Design the slide that turns a ball screw's thrust into a push rod's pull, for one fingertip of a robotic hand. Datum: centre of the rod's lower ball; "out" is away from the hand's axis.

- Rod end: ball 5 mm wide, bore 3; eye 8.5 mm across. Its shoulder screw has a 3.57 mm head and an M3 end, and comes in from one side.
- Screw axis: 10 mm out. Its nut sits in a rocker 8.8 mm wide, centred 3.7 mm below the datum; the nut's body, 9 mm across, stands on the rocker from 1.2 mm below the datum upward. Two crowned ears, 3.5 mm wide and 2.53 mm apart in height, reach 5.6 mm either side. The rocker slides in from outside and must float 0.2 mm.
- Guides: bronze sleeves, 4.52 mm outside and 22 mm long, 10 mm out and 9 mm either side.
- The rod end works in a spine's slot, 11.2 mm wide; parts of the spine reach 6 mm out on both sides of it.
- Force: 170 N, either way.
- 30 a year.

The rod pulls 10 mm from the screw, so 170 N makes 1.7 N m. The 22 mm sleeves take that as a 77 N couple, and the body between must be stiff. I mill it from 7075, with sleeve seats, fork and the tongues' upper faces in one set-up.

A 5.1 mm plate carries the sleeves in 4.5 mm press seats. It starts 6.5 mm out, clear of the spine. A neck 10.5 mm wide runs through the slot with 0.35 mm each side, and ends in two cheeks round the ball. One cheek is reamed 3.6 mm for the screw's head and the other is tapped M3, so the ball is clamped against the tapped cheek.

The fork opens outward for the rocker. Recesses above and below leave a 2.5 mm tongue on each side, which the ears grip, so each takes 85 N. Radii of 3.1 and 2.5 mm keep 2.1 mm of metal on each side where the neck meets the fork, and 1.9 mm at the recesses' corners.

The rocker's 0.2 mm of float sets two radii and a chamfer. Corner radii of 1.1 mm in the recesses would stop its ears after 0.14 mm sideways, so they are 0.5 mm, which a 1 mm cutter mills at most 1.35 mm deep. Radii of 3.4 mm in the fork would stop the rocker's body beside the ears after 0.15 mm; at 2.5 mm the fork's sides are straight there. The plate's top stands 0.1 mm above the nut's foot, and a sharp edge at the fork's inner end would stop the nut's rim after 0.1 mm; a 0.3 mm chamfer gives it 0.3 mm.

The part in CadQuery (millimetres):

```python
"""Tip slider. X points out from the hand's axis and Z up; the datum, the centre of the rod's lower ball, is at X = 41.5, Y = 0, Z = 0."""

import cadquery as cq

SIDES = (1, -1)
LEAD_IN = 0.3
SPINE_IN = 39
SPINE_OUT = 44
SPINE_MID = (SPINE_IN + SPINE_OUT) / 2
TIP_SCREW_R = 51.5
SHELF_HALF = 12.5
GUIDE_T = 9
SLEEVE_D = 4.5
CLEVIS_R, CLEVIS_HALF, CLEVIS_EYE, CLEVIS_BACK, CLEVIS_FLOOR, CLEVIS_BLEND = SPINE_MID, 5.25, 3, 46.1, -4.5, 3.1
CLEVIS_HEAD_D = 3.6
TIP_SLIDER_R, TIP_SLIDER_Z, TIP_SLIDER_CORNERS = (48, 57), (-6.2, -1.1), (3.3, 5)
ROCKER_HALF, ROCKER_Z, ROCKER_FLOAT = 4.4, (-6.2, -1.2), 0.2
CROWN_OUT = 5.6
TONGUE_THICK, RECESS_IN, RECESS_HALF = 2.5, 49, CROWN_OUT + ROCKER_FLOAT
FORK_CORNER, RECESS_CORNER, NUT_CHAMFER = 2.5, 0.5, 0.3  # small enough corners, and a wide enough chamfer, for the rocker's whole float
BALL_BORE = 3
BALL_WIDTH = 5
FORK_HALF = BALL_WIDTH / 2 + 0.05


def mid(tier):
    return sum(tier) / 2


def span(x0, x1, y0, y1, z0, z1):
    return cq.Workplane("XY").box(x1 - x0, y1 - y0, z1 - z0, centered=False).translate((x0, y0, z0))


def seat(body, plane, points, d, depth, lead_in=LEAD_IN):
    """A reamed hole with its lead-in."""
    return body.copyWorkplane(plane).pushPoints(points).cskHole(d, d + 2 * lead_in, 90, depth)


(inner, outer), (low, high), front = TIP_SLIDER_R, TIP_SLIDER_Z, CLEVIS_R - CLEVIS_EYE
fork = ROCKER_HALF + ROCKER_FLOAT

slider = (
    span(inner, outer, -SHELF_HALF, SHELF_HALF, low, high)
    .edges("|Z and <X").fillet(TIP_SLIDER_CORNERS[0])
    .edges("|Z and >X").fillet(TIP_SLIDER_CORNERS[1])
    .union(span(front, inner, -CLEVIS_HALF, CLEVIS_HALF, low, high))
    .edges("|Z")
    .edges(cq.selectors.BoxSelector(
        (inner - 0.1, -CLEVIS_HALF - 0.1, low), (inner + 0.1, CLEVIS_HALF + 0.1, high)
    ))
    .fillet(CLEVIS_BLEND)
)
slider = slider.cut(
    span(TIP_SCREW_R - fork, outer, -fork, fork, low, high).edges("|Z and <X").fillet(FORK_CORNER)
)
slider = (
    slider.edges(cq.selectors.NearestToPointSelector((TIP_SCREW_R - fork, 0, high)))
    .chamfer(NUT_CHAMFER)  # clears the ball nut's rim
)

slider = (
    slider.union(span(front, CLEVIS_BACK, -CLEVIS_HALF, CLEVIS_HALF, high, CLEVIS_EYE))
    .cut(
        span(front, CLEVIS_BACK, -BALL_WIDTH / 2, FORK_HALF, CLEVIS_FLOOR, high)
        .edges("|Z and >X").fillet(1.6)
    )
    .cut(span(front, CLEVIS_BACK, -BALL_WIDTH / 2, FORK_HALF, high, CLEVIS_EYE))
)

for s in SIDES:  # a recess above and one below leave the two tongues
    z0, z1 = sorted(mid(ROCKER_Z) + s * TONGUE_THICK * k for k in (0.5, 1.5))
    slider = slider.cut(
        span(RECESS_IN, outer, -RECESS_HALF, RECESS_HALF, z0, z1)
        .edges("|Z and <X").fillet(RECESS_CORNER)
    )

underside = cq.Workplane("YX", origin=(TIP_SCREW_R, 0, low))
slider = seat(slider, underside, [(s * GUIDE_T, 0) for s in SIDES], SLEEVE_D, high - low)

near = cq.Workplane("ZX", origin=(CLEVIS_R, CLEVIS_HALF, 0))
far = cq.Workplane("XZ", origin=(CLEVIS_R, -CLEVIS_HALF, 0))
slider = seat(slider, near, [(0, 0)], CLEVIS_HEAD_D, CLEVIS_HALF)
slider = slider.copyWorkplane(far).pushPoints([(0, 0)]).hole(BALL_BORE, CLEVIS_HALF)

result = slider
```
